- Hand grip for one end of a straight pull handle.
- Datum: the middle of the handle, a chromed steel tube 25 mm across and 440 mm long, sawn square at the ends.
- A lug 44 mm wide is welded to the middle of the tube; the part must leave it and its weld free.
- Load: 265 N across the grip from one hand, with some twisting and some pull towards the end.
- Sweat, skin grease and hand cream; the handle is often dropped on the floor.
- It must not creep along the tube, and goes on without glue.
- Two per handle, 4,000 a year.

Skin grease swells natural rubber, so the grip is NBR, moulded on a core. It is solid rubber, since foam would tear when the handle is dropped.

The bore is 24.2 mm and stretches 3% onto the 25 mm tube, which holds the grip without glue. The outside is 32 mm, a comfortable thickness for a hand, and leaves nearly 4 mm of rubber.

The sleeve covers the last 155 mm of the tube. That is more than a hand's width, so the user can shift the hold, and it leaves 65 mm bare on each side of the middle, well clear of the lug.

The outer end is closed by 10 mm of rubber with a large rounding. It covers the sawn edge, takes the knocks on the floor and stops the grip from sliding inwards.

CAD program (CadQuery, mm):

```python
"""Row grip. Its inner end is at z = 0, 65 mm from the middle of the handle, and z runs outwards along the tube."""

import cadquery as cq

SOFT_BORE = 24.2  # the rubber is stretched 3% onto the 25 mm tube
ROW_L, ROW_BARE, GRIP_D, GRIP_END = 440, 65, 32, 10


def round_tube(length, d, bore):
    return cq.Workplane("XY").circle(d / 2).circle(bore / 2).extrude(length)


def grip_end():
    return (
        cq.Workplane("XY")
        .circle(GRIP_D / 2)
        .extrude(GRIP_END)
        .faces(">Z")
        .edges()
        .fillet(GRIP_END - 0.5)
    )


grip_length = ROW_L / 2 - ROW_BARE

result = round_tube(grip_length, GRIP_D, SOFT_BORE).union(
    grip_end().translate((0, 0, grip_length)), clean=False
)
```
